This piece joins a robot's elbow drive to the drive that turns the forearm; 120 are needed a year.

- Datum: the elbow axis (z, outward) at the arm's middle; x along the forearm.
- Elbow output: face at z 35; 20 mm spigot, 2.5 mm high, and on it the cable tube's 19 mm flange, 1 mm thick; six M5 threads on a 32 mm circle, the first 30° from x; a 5 mm dowel at 180° on that circle.
- Forearm drive: 62 mm in diameter about x, rear face at x 51; four M3 threads on a 56 mm circle at 45°; 3 mm dowels on it at 90° and 285°, from +z toward −y.
- The elbow drive's shell, radius 41 mm, ends at z 34.
- A 4 mm cable leaves the elbow's hollow middle and enters the forearm drive at its outer side.
- Covers need two M3 threads at x 34, y ±13 on the outer face, and two at x 46.5, y ±8 facing inward.
- Peak moments: 92 N m about the elbow axis, 120 N m across it.

The two drives stand at right angles, so the crank is an angle: a 9.5 mm leg on the elbow's output and a 9 mm disc behind the forearm drive. The leg starts at z 35 and the disc at x 42, each 1 mm clear of the elbow's shell.

The moment across the leg is the hard case. Where the cover's two threads pierce it, 34 mm of its 40 mm width remains: 120 N m / 511 mm³ = 235 MPa. The 92 N m about the axis bends it the stiff way, to about 45 MPa. Aluminium 7075 yields at about 500 MPa, so half is left.

Less is left at the inner corner, x 42 and z 35. The 120 N m makes 234 MPa in the disc's 38 × 9 mm neck there, and a sharp notch would more than double it, so repeated peaks could crack it. The corner therefore has a 2 mm radius, which raises the stress only about 1.5 times, to 350 MPa, and the shell's edge stays 0.6 mm clear. 7075 bears that for tens of thousands of peaks, not without end.

The M5 heads are sunk 5.2 mm. The cable comes up through the 20 mm bore, runs along the outside and bends over the corner, which has a 4.5 mm chamfer for it. The disc's inner side is cut flat at z −28.5 for the other cover.

I mill it from one block; a bolted corner would need room that isn't there.

The part in CadQuery (millimetres):

```python
"""Elbow crank."""

import math
import cadquery as cq

SIDES = (-1, 1)


def polar(r, angle):
    return r * math.cos(math.radians(angle)), r * math.sin(math.radians(angle))


PITCH = {3: 0.5}
CORE = {3: 2.5}  # tap drills
CLEAR = {3: 3.4, 5: 5.5}
COUNTERBORE = {5: 9.5}
LEAD_IN = 0.5
COVER_TAP = 6
DOWELS = {3: 8, 5: 12}  # ISO 2338: the length of each diameter, half of which is pressed in
CLOCK_ANGLE = 180

# The arm module, whose output drives the crank
ARM_SPIGOT = 20  # the output's pilot
ARM_OUT = 8  # height of the output face
ARM_BOLTS = (6, 5, 32)  # screws of the output: count, thread, circle
ARM_PIN = 5  # dowel of the output

# The wrist module, which the crank carries by its rear
WRIST_D = 62
WRIST_TIES = (4, 3, 56)  # screws of the case: count, thread, circle
WRIST_PINS = (3, (90, 285))  # dowels of the case, spaced unevenly, so that the module goes on one way only

BEAM_HALF = 27
ELBOW_FACE = BEAM_HALF
CRANK_Z = (ELBOW_FACE + ARM_OUT, 44.5)
CRANK_R = 24
CRANK_STEM = 19
CRANK_SINK = 5.2
CRANK_DISC_T = 9
SPIN_REAR = 51
SPIN_FLAT = 28.5
SPIN_WINDOW = 32
CUP_SCREWS = (34, 13)
ROOT_SCREWS = 8
CRANK_CORNER_R = 2  # between leg and disc; more would come too near the elbow's shell

t, r, inside = CRANK_Z[1] - CRANK_Z[0], WRIST_D / 2, SPIN_REAR - CRANK_DISC_T

leg = (
    cq.Workplane("XY", origin=(0, 0, CRANK_Z[0]))
    .moveTo(*polar(CRANK_R, -83))
    .lineTo(inside, -CRANK_STEM)
    .lineTo(SPIN_REAR, -CRANK_STEM)
    .lineTo(SPIN_REAR, CRANK_STEM)
    .lineTo(inside, CRANK_STEM)
    .lineTo(*polar(CRANK_R, 83))
    .threePointArc((-CRANK_R, 0), polar(CRANK_R, -83))
    .close()
    .extrude(t)
)

flat_half = math.sqrt(r**2 - SPIN_FLAT**2)
disc = (
    cq.Workplane("YZ", origin=(SPIN_REAR, 0, 0))
    .moveTo(*polar(r, 23))
    .lineTo(CRANK_STEM, CRANK_Z[0])
    .lineTo(-CRANK_STEM, CRANK_Z[0])
    .lineTo(*polar(r, 157))
    .threePointArc(polar(r, 200), (-flat_half, -SPIN_FLAT))
    .lineTo(flat_half, -SPIN_FLAT)
    .threePointArc(polar(r, -20), polar(r, 23))
    .close()
    .extrude(-CRANK_DISC_T)
)

# rounds the inner corner, where a sharp notch could crack
dx, dz = polar(CRANK_CORNER_R, 45)
corner = (
    cq.Workplane("XZ")
    .moveTo(inside - CRANK_CORNER_R, CRANK_Z[0])
    .lineTo(inside - CRANK_CORNER_R, CRANK_Z[0] + CRANK_CORNER_R)
    .lineTo(inside + CRANK_CORNER_R, CRANK_Z[0] + CRANK_CORNER_R)
    .lineTo(inside + CRANK_CORNER_R, CRANK_Z[0] - CRANK_CORNER_R)
    .lineTo(inside, CRANK_Z[0] - CRANK_CORNER_R)
    .threePointArc(
        (inside - CRANK_CORNER_R + dx, CRANK_Z[0] - CRANK_CORNER_R + dz),
        (inside - CRANK_CORNER_R, CRANK_Z[0]),
    )
    .close()
    .extrude(CRANK_STEM, both=True)
)

crank = leg.union(disc).union(corner)
crank = crank.faces(">Z").edges(">X").chamfer(CRANK_DISC_T / 2)  # the lead bends over this corner

# Screws of the arm's output, and of the cup
top = cq.Workplane("XY", origin=(0, 0, CRANK_Z[1]))
crank = (
    crank.copyWorkplane(top)
    .polarArray(ARM_BOLTS[2] / 2, 180 / ARM_BOLTS[0], 360, ARM_BOLTS[0])
    .cboreHole(CLEAR[ARM_BOLTS[1]], COUNTERBORE[ARM_BOLTS[1]], CRANK_SINK)
    .pushPoints([(CUP_SCREWS[0], s * CUP_SCREWS[1]) for s in SIDES])
    .hole(3)
)

# Seats of the arm's pilot and dowel, with their lead-ins
underside = cq.Workplane(cq.Plane((0, 0, CRANK_Z[0]), (1, 0, 0), (0, 0, -1)))
crank = (
    crank.copyWorkplane(underside)
    .pushPoints([(0, 0)])
    .cskHole(ARM_SPIGOT, ARM_SPIGOT + 2 * LEAD_IN, 90, depth=t)
    .pushPoints([polar(ARM_BOLTS[2] / 2, CLOCK_ANGLE)])
    .cskHole(ARM_PIN, ARM_PIN + 2 * LEAD_IN, 90, depth=t)
)

# The wrist's rear: window, screws and dowels
rear = cq.Workplane(cq.Plane((SPIN_REAR, 0, 0), (0, 0, 1), (1, 0, 0)))
pin, pin_angles = WRIST_PINS
pin_places = [polar(WRIST_TIES[2] / 2, a) for a in pin_angles]
pin_depth = DOWELS[pin] / 2 + 1
crank = (
    crank.copyWorkplane(rear)
    .pushPoints([(0, 0)])
    .hole(SPIN_WINDOW, CRANK_DISC_T)
    .polarArray(WRIST_TIES[2] / 2, 180 / WRIST_TIES[0], 360, WRIST_TIES[0])
    .hole(CLEAR[WRIST_TIES[1]], CRANK_DISC_T)
    .pushPoints(pin_places)
    .cskHole(pin, pin + 2 * LEAD_IN, 90, depth=pin_depth)
    .pushPoints(pin_places)
    .hole(pin - 0.2, pin_depth + 1.5)
)

# Tapped holes in the disc's flat
root = cq.Workplane(cq.Plane((SPIN_REAR - CRANK_DISC_T / 2, 0, -SPIN_FLAT), (0, 1, 0), (0, 0, -1)))
root_places = [(s * ROOT_SCREWS, 0) for s in SIDES]
crank = (
    crank.copyWorkplane(root)
    .pushPoints(root_places)
    .hole(3, COVER_TAP)
    .pushPoints(root_places)
    .hole(CORE[3], COVER_TAP + round(2 * PITCH[3] + 0.4, 0))
)

result = crank
```
